- Takes the whine out of a robot vacuum's exhaust.
- Place: a straight piece of the exhaust duct, 13 mm wide inside and 18.8 mm high. Its longer side wall is flat for 45 mm between two bends.
- The duct is an open trough when the part goes in; a flat deck closes it afterwards.
- At least 8 mm of the width must stay free for the air.
- Filtered, warm air at high speed; the part must not come loose or shed.
- 200,000 a year.

Fan whine is high in pitch, and a few millimetres of open foam already absorb some of it. A chamber or baffle would do more, but there is no room and it would throttle the fan.

So the part is a plain pad, cut from sheet on a steel-rule die and glued to the duct's flat side wall. At 4 mm thick it leaves nearly 9 mm for the air. It covers the wall almost from floor to deck, 18.5 of 18.8 mm, so little air gets behind it and the deck doesn't crush it.

The length is 32 mm of the 45 available. This keeps both ends about 6.5 mm clear of the bends. But the longer wall is the outer one, so the stream out of the first bend still hits the front end and could peel it off. The glue must therefore cover the whole back, right up to the edges. The corners have a radius of 1 mm. How much quieter it gets has to be measured.

The part in FreeCAD (millimetres):

```python
"""Silencer. It lines one wall of the exhaust duct."""

import FreeCAD as App
import Part
from FreeCAD import Vector

DECK_Z = 74.5
SILENCER_Z = 56


def centred(size, height, r):
    """A block centred on the origin, with its upright edges rounded."""
    w, h = size
    block = Part.makeBox(w, h, height, Vector(-w / 2, -h / 2, 0))
    upright = [e for e in block.Edges if abs(e.BoundBox.ZLength - height) < 0.01]
    return block.makeFillet(r, upright)


foam = centred((32, DECK_Z - SILENCER_Z), 4, r=1)

result = foam
Part.show(result)
```
